- Closes the gear case of a floor robot's wheel arm, and carries the outer ends of axle and pivot.
- 100,000 a year, half for left arms and half for right ones, which are mirror images.
- Datum: pivot axis; x to the axle, z outwards.
- Case rim at z 12.4: a hull of radius 15.2 at x 0 and 21.2 at x 55, wall 1.8. Screws 2.2 at (20, ±19.3) and (78.2, 0).
- Gears reach z 11.8. Their 2 mm pins, at x 14 and 32.6, end at z 14 and must not creep out.
- Axle at x 55: tip 3 across, to z 16, in a bush 3 x 6 x 3 at z 12 to 15.
- Pivot: a bore of 7.3 in a wall whose face is at z 16.7.
- Load on the bush: 8 N from the wheel, up to 30 N when the drive stalls.
- Dust and hair outside.

Everything here is symmetrical about the line from pivot to axle, so I keep the cover symmetrical too, and one ABS moulding fits both arms.

The plate is 1.6 thick. A low ring inside the case's wall locates it and laps the joint against dust. Blind sockets over the two gear pins hold them in.

The bush is pressed 0.08 tight into a boss 9.4 across that stands up to z 16. At 30 N its pressure is 30 / (3 x 3) = 3.3 MPa, easy for sintered bronze.

At the pivot the plate swells into a cone that ends at z 16.3, 0.4 short of the wall, and carries a stub 7 across and 3 long. The stub is cored from inside to avoid a sink mark. That core is only 4 across, though, and with it alone the cone would be solid, up to 16.3 - 12.4 = 3.9 thick on a plate of 1.6: it would sink or hold voids. So a tapered recess hollows the cone from inside, 22 across at z 12.4 and 8 across at z 14.7, which leaves it 1.6 to 2.1 thick. Three ribs 1.6 wide run from the cone to the axle's boss and towards the two nearer screws, so the load doesn't bend the thin plate.

CAD program (build123d, mm):

```python
"""Arm cover."""

import math
from build123d import *

CASE = 1.8
THIN = 1.6
DRAFT, CORE_DRAFT = 1.0, 0.6
PILOT = 2.3
SMALL_CLEAR = 2.4
GRIP = 0.08
LEAD_IN = 0.3  # the chamfer at the mouth of a press fit
WHEEL_TRAIN = ((0.5, 12, 44), (0.6, 12, 50), (0.8, 12, 44))  # module, pinion, wheel of each stage
GEAR_PIN = 2.0
PIN_LENGTH = 14.0
PIN_FLOOR = 0.9
HIGH_LAYER = (8.0, 11.8)


def spans(train):
    """The distance between the shafts of each stage."""
    return [module * (pinion + wheel) / 2 for module, pinion, wheel in train]


WHEEL_W = 17.0
TRACK = 226.0
AXLE_ENDS = (-17.5, -15.0, 16.0)
AXLE_TIP_D = 3.0
ARM = sum(spans(WHEEL_TRAIN))
ARM_PINS = (spans(WHEEL_TRAIN)[0], sum(spans(WHEEL_TRAIN)[:2]))
ARM_Y, ARM_RIM, ARM_RADII = TRACK / 2 + WHEEL_W / 2 + 1, 12.4, (15.2, 21.2)
ARM_EARS = ((20.0, 19.3), (20.0, -19.3), (ARM + 23.2, 0.0))
STUB_D = 7.0
WELL_Y = (102.8, 139.2)
CUT = Mode.SUBTRACT


def polar(r, angle, x=0.0, y=0.0):
    return x + r * math.cos(math.radians(angle)), y + r * math.sin(math.radians(angle))


def shape(points, r=0.0):
    with BuildSketch() as sketch:
        area = sum(a[0] * b[1] - a[1] * b[0] for a, b in zip(points, [*points[1:], points[0]]))
        Polygon(*(points if area > 0 else points[::-1]), align=None)
        if r:
            fillet(sketch.vertices(), r)
    return sketch.face()


def rect(x0, x1, y0, y1, r=0.0):
    return shape([(x0, y0), (x1, y0), (x1, y1), (x0, y1)], r)


def disc(d, spot=(0, 0)):
    return Pos(*spot) * Face(Wire.make_circle(d / 2))


def discs(d, spots):
    return [disc(d, spot) for spot in spots]


def web(a, b, t):
    """The outline of a straight rib from a to b."""
    return Pos(*a) * Rot(0, 0, math.degrees(math.atan2(b[1] - a[1], b[0] - a[0]))) * rect(0, math.dist(a, b), -t / 2, t / 2)


def hull(a, ra, b, rb):
    """The outline round two circles."""
    way = math.degrees(math.atan2(b[1] - a[1], b[0] - a[0]))
    turn = math.degrees(math.acos((ra - rb) / math.dist(a, b)))
    with BuildSketch() as sketch:
        with BuildLine():
            near = ThreePointArc(*(polar(ra, way + t, *a) for t in (turn, 180, -turn)))
            far = ThreePointArc(*(polar(rb, way + t, *b) for t in (-turn, 0, turn)))
            Line(near @ 1, far @ 0)
            Line(far @ 1, near @ 0)
        make_face()
    return sketch.face()


def prisms(outlines, z0, z1, draft=DRAFT, on=Plane.XY):
    """Outlines drawn at z0 and extruded to z1, narrowing by the draft."""
    solids = []
    for face in outlines if isinstance(outlines, list) else [outlines]:
        face, way = face if face.normal_at().Z > 0 else -face, Vector(0, 0, abs(z1 - z0))
        solid = Solid.extrude_taper(face, way, draft) if draft else Solid.extrude(face, way)
        solids.append(on.location * Pos(0, 0, z0) * (solid if z1 > z0 else solid.mirror(Plane.XY)))
    return solids


def rise(outlines, z0, z1, mode=Mode.ADD, draft=DRAFT, on=Plane.XY):
    """An extrusion with draft, in the piece that is being built."""
    add(prisms(outlines, z0, z1, draft, on), mode=mode)


def flat(outlines, z0, z1, mode=Mode.ADD, on=Plane.XY):
    """An extrusion without draft."""
    rise(outlines, z0, z1, mode, 0, on)


def pin(spot, z0, z1, d, on=Plane.XY):
    """The room of a core pin whose root, at z0, is d across."""
    return prisms(disc(d, spot), z0, z1, CORE_DRAFT, on)[0]


def holes(spots, z0, z1, d=PILOT, on=Plane.XY):
    add([pin(spot, z0, z1, d, on) for spot in spots], mode=CUT)


def turned(points, spot=(0, 0)):
    """A solid of revolution about z, from (radius, z) corners."""
    return Pos(*spot) * Solid.revolve(Plane.XZ * shape(points), 360, Axis.Z)


def seat(spot, z0, z1, d):
    """A bore for a press fit, with a lead-in at its mouth, z0."""
    lead = z0 + math.copysign(LEAD_IN, z1 - z0)
    add(turned([(0, z0), (d / 2 + LEAD_IN, z0), (d / 2, lead), (d / 2, z1), (0, z1)], spot), mode=CUT)


def pin_sockets(spots, inside, tip=PIN_LENGTH + PIN_FLOOR):
    """Blind sockets in a cover, which hold the gear pins in."""
    flat(discs(3.8, spots), PIN_LENGTH - 1, tip + 1.1)
    flat(discs(GEAR_PIN + 0.1, spots), inside, tip + 0.1, CUT)


def arm_outline(grow=0.0):
    return hull((0, 0), ARM_RADII[0] + grow, (ARM, 0), ARM_RADII[1] + grow)


def ears(spots, r, toward):
    """Lugs round screw holes, each tied to the nearest of some centres."""
    return [hull(spot, r, tuple(Vector(spot) + (Vector(min(toward, key=lambda c: math.dist(c, spot))) - Vector(spot)).normalized() * 3)[:2], r + 0.3) for spot in spots]


top, thrust = ARM_RIM + THIN, WELL_Y[1] - 0.4 - ARM_Y
with BuildPart() as cover:
    flat([arm_outline(), *ears(ARM_EARS, 2.4, [(22, 0), (ARM, 0)])], ARM_RIM, top)
    flat(arm_outline(-CASE - 0.15) - arm_outline(-CASE - 0.95), ARM_RIM - 0.5, ARM_RIM)
    flat(discs(5, [(x, 0) for x in ARM_PINS]), HIGH_LAYER[1] + 0.2, ARM_RIM)
    rise(disc(9.4, (ARM, 0)), HIGH_LAYER[1] + 0.2, AXLE_ENDS[2])
    add(turned([(0, top), (13, top), (5.5, thrust - 0.3), (5.3, thrust), (0, thrust)]))
    flat([web((0, 0), end, THIN) for end in ((ARM - 4, 0), *((x - 3, 0.8 * y) for x, y in ARM_EARS[:2]))], top, thrust - 0.6)
    rise(disc(STUB_D), thrust, thrust + 3, draft=CORE_DRAFT)
    add(turned([(0, ARM_RIM), (11, ARM_RIM), (4, thrust - THIN), (0, thrust - THIN)]), mode=CUT)  # hollows the cone, and clears the ribs' inner ends from it
    holes([(0, 0)], ARM_RIM, thrust + 1.4, 4)
    pin_sockets([(x, 0) for x in ARM_PINS], HIGH_LAYER[1], PIN_LENGTH)
    seat((ARM, 0), HIGH_LAYER[1] + 0.2, AXLE_ENDS[2] - 1, 6 - GRIP)
    flat([disc(AXLE_TIP_D + 0.8, (ARM, 0)), *discs(SMALL_CLEAR, ARM_EARS)], HIGH_LAYER[1], AXLE_ENDS[2], CUT)

result = cover.part
```
